Each of a toy quadcopter's four rotors needs something that keeps walls off its blades. The same part serves as feet when the craft lands upside down. That makes 200,000 a year.

Datum: rotor axis on the floor, x outward, z up.

- Propeller: 31 mm radius, z 40.3 to 45.9.
- Pod: flat underside at z 22.8, 7.8 mm radius. A motor housing 9.2 mm across goes down from it to z 15.9, with a lead duct 4.4 mm wide reaching x -7.7. The duct has an upright rib, 1.2 mm across, on each flank at (-5.1, ±2.3).
- Knuckle: 4.6 mm across at x 7.4, above z 22.8.
- Leg: its head, 5.6 mm across at x 6.5 and 4.1 mm wide out to x 11.1, presses from below at z 21.0. One 1.4 mm screw at x 6.5 clamps leg and guard to the pod.

The craft weighs 50 g and may hit a wall at 1.5 m/s on one guard. Inverted, its hubs must clear carpet with a 5 mm pile. Stay within 42 mm of the axis. The owner replaces broken ones.

Bumps mean repeated bending, so I choose PA6, injection moulded in one piece. A band of 2 x 3 mm runs 40.5 mm from the axis over 148°, 8.5 mm clear of the blade tips. Its ends sweep up to 2.6 mm balls with their tops at z 54.7, which keeps the hubs 8.8 mm off the floor when inverted.

Two struts, 3.6 mm wide and up to 3.3 mm deep, carry the band, with gussets where they meet it. They spring from a yoke 2.6 mm thick, thinned to 1.8 mm where the leg's head is let in. The opening follows the motor housing and duct, and a saddle fits the knuckle, so a single screw can't let the guard turn.

The bump sets these sizes. With a band 1.4 mm thick, 39 mm from the axis, and struts 1.6 mm wide, I estimate 1.2 mm of give per newton: contact would come at 6 N and 22 mJ, or about 0.9 m/s, where 1.5 m/s brings 56 mJ. The stouter band and struts give about 0.53 mm per newton, enough for 68 mJ over the 8.5 mm to the blade tips; with the 2.4 g that they add to four guards, the bump brings 59 mJ. The balls reach 41.8 mm from the axis. The mould's parting climbs the struts to the balls.

The model, in build123d:

```python
"""Guard. A ring and sleeve round the motor cup, a thick yoke with a saddle on the pod's knuckle, two struts, and the band."""

import math
from build123d import *

PLAY = 0.2
POD_FOOT = 22.8
CUP_R = 4.6
DUCT_AT = -5.5
DUCT_W = 4.4
DUCT_RIB_AT = -5.1
DUCT_RIB_D = 1.2
KNUCKLE_AT, KNUCKLE_R = 7.4, 2.3
CLEAR_D = 1.6
POD_SCREW_AT = 6.5
GUARD_R, BALL_D = 40.5, 2.6
BAND = ((0, 40.1, 3, 2), (12, 40.1, 3, 2), (24, 40.1, 3, 2), (34, 40.4, 3, 2), (44, 41.9, 3, 2),
        (54, 44.8, 2.8, 2), (64, 48.8, 2.2, 1.7), (74, 53.4, 1.4, 1.1))  # angle, height, depth, thickness
STRUT_ANGLE, STRUT_T = 24, 3.6
STRUT = ((7.5, 21.4, 2.1), (12, 21.5, 2.3), (16.5, 22.9, 3), (21, 25.4, 3.2), (25.5, 28.7, 3.3), (30, 32.7, 3.2),
         (34.5, 37, 3), (40.3, 40.1, 2.4))  # radius, height, depth
GUSSET, GUSSET_ANGLES, GUSSET_T = ((32.5, 36.1), (40.3, 40.5)), (19.5, 33), 1.2  # radius and height of its point and its root
RING_R, RING_T, RING_TAB_W = 8, 0.9, 7.4
YOKE_T, YOKE_SEAT_T, SLEEVE_R, SLEEVE_FROM = 2.6, 1.8, 5.7, -3  # the yoke is thinner where the leg's head is let in
YOKE = ((2, 5.3), (7.6, 5.6), (13.2, 7.6), (13.4, 4.6), (12, 0))  # hollow flank from the sleeve to the strut, then the hollow front edge
SADDLE_R, SADDLE_H = 3.4, 1.1
RING_FOOT, YOKE_FOOT, LEG_TOP = POD_FOOT - RING_T, POD_FOOT - YOKE_T, POD_FOOT - YOKE_SEAT_T
LEG_W = 4.1
EYE_D = 5.6
LEG_HEEL = 11.1


def polar(radius, angle):
    return radius * math.cos(math.radians(angle)), radius * math.sin(math.radians(angle))


def both_sides(half):
    """An outline from its half on +Y."""
    return [*half, *[(x, -y) for x, y in reversed(half) if y]]


def cup_outline(more=0):
    """Motor cup and wire duct, seen from below."""
    with BuildSketch() as outline:
        Circle(CUP_R + more)
        SlotCenterPoint((DUCT_AT / 2, 0), (DUCT_AT, 0), DUCT_W + 2 * more)
        with Locations(*[(DUCT_RIB_AT, side * (DUCT_W / 2 + 0.1)) for side in (1, -1)]):
            Circle(DUCT_RIB_D / 2 + more)
    return outline.sketch


def band_planes():
    """The guard's band from ball to ball: an upright plane through the rotor's axis at each row, with depth and thickness."""
    rows = [(-angle, *rest) for angle, *rest in BAND[:0:-1]] + list(BAND)
    return [(Plane((*polar(GUARD_R, angle), z), x_dir=(*polar(1, angle), 0), z_dir=(*polar(1, angle - 90), 0)), depth, t) for angle, z, depth, t in rows]


def leg_head(more=0):
    """The leg's eye and heel, seen from above."""
    with BuildSketch() as head:
        with Locations((POD_SCREW_AT, 0)):
            Circle(EYE_D / 2 + more)
            Rectangle(LEG_HEEL - POD_SCREW_AT + more, LEG_W + 2 * more, align=(Align.MIN, Align.CENTER))
    return head.sketch


with BuildPart() as strut:
    for radius, z, depth in STRUT:
        with BuildSketch(Plane.YZ.offset(radius)):
            with Locations((0, z)):
                RectangleRounded(STRUT_T, depth, 0.4)
    loft()
with BuildPart() as gusset:
    with BuildSketch(Plane.XZ):
        Polygon(*[(r, z - GUSSET_T / 2) for r, z in GUSSET], *[(r, z + GUSSET_T / 2) for r, z in GUSSET[::-1]], align=None)
    revolve(revolution_arc=90)
    with BuildSketch():
        Polygon(polar(GUSSET[0][0] + 0.1, STRUT_ANGLE), *[polar(GUARD_R + 1, angle) for angle in GUSSET_ANGLES], align=None)
    extrude(amount=BAND[-1][1], mode=Mode.INTERSECT)
with BuildPart() as guard:
    with BuildSketch(Plane.XY.offset(RING_FOOT)):
        Circle(RING_R)
        SlotCenterPoint((DUCT_AT / 2, 0), (DUCT_AT - 0.6, 0), RING_TAB_W)
    extrude(amount=RING_T)
    with BuildSketch(Plane.XY.offset(YOKE_FOOT)):
        with BuildLine():
            left = both_sides(YOKE)
            ThreePointArc(*left[:3])
            Line(*left[2:4])
            ThreePointArc(*left[3:6])
            Line(*left[5:7])
            ThreePointArc(*left[6:])
            Line(left[-1], left[0])
        make_face()
        Circle(SLEEVE_R)
        split(bisect_by=Plane.YZ.offset(SLEEVE_FROM))
    extrude(amount=YOKE_T)
    with BuildSketch(Plane.XY.offset(POD_FOOT)):
        with Locations((KNUCKLE_AT, 0)):
            Circle(SADDLE_R)
            Circle(KNUCKLE_R + PLAY / 2, mode=Mode.SUBTRACT)
        Circle(RING_R + PLAY, mode=Mode.SUBTRACT)
    extrude(amount=SADDLE_H)
    for half in (strut.part.rotate(Axis.Z, STRUT_ANGLE), gusset.part):
        add([half, half.mirror(Plane.XZ)])
    with BuildSketch(Plane.XY.offset(POD_FOOT)):
        add(cup_outline(PLAY / 2))
        with Locations((POD_SCREW_AT, 0)):
            Circle(CLEAR_D / 2)
    extrude(amount=-2 * YOKE_T, mode=Mode.SUBTRACT)
    extrude(leg_head(PLAY / 2).moved(Pos(0, 0, LEG_TOP)), YOKE_T, dir=(0, 0, -1), mode=Mode.SUBTRACT)
    for plane, depth, t in band_planes():
        with BuildSketch(plane):
            RectangleRounded(t, depth, 0.45)
    loft()
    with Locations(*[band_planes()[end][0].origin for end in (0, -1)]):
        Sphere(BALL_D / 2)

result = guard.part
```
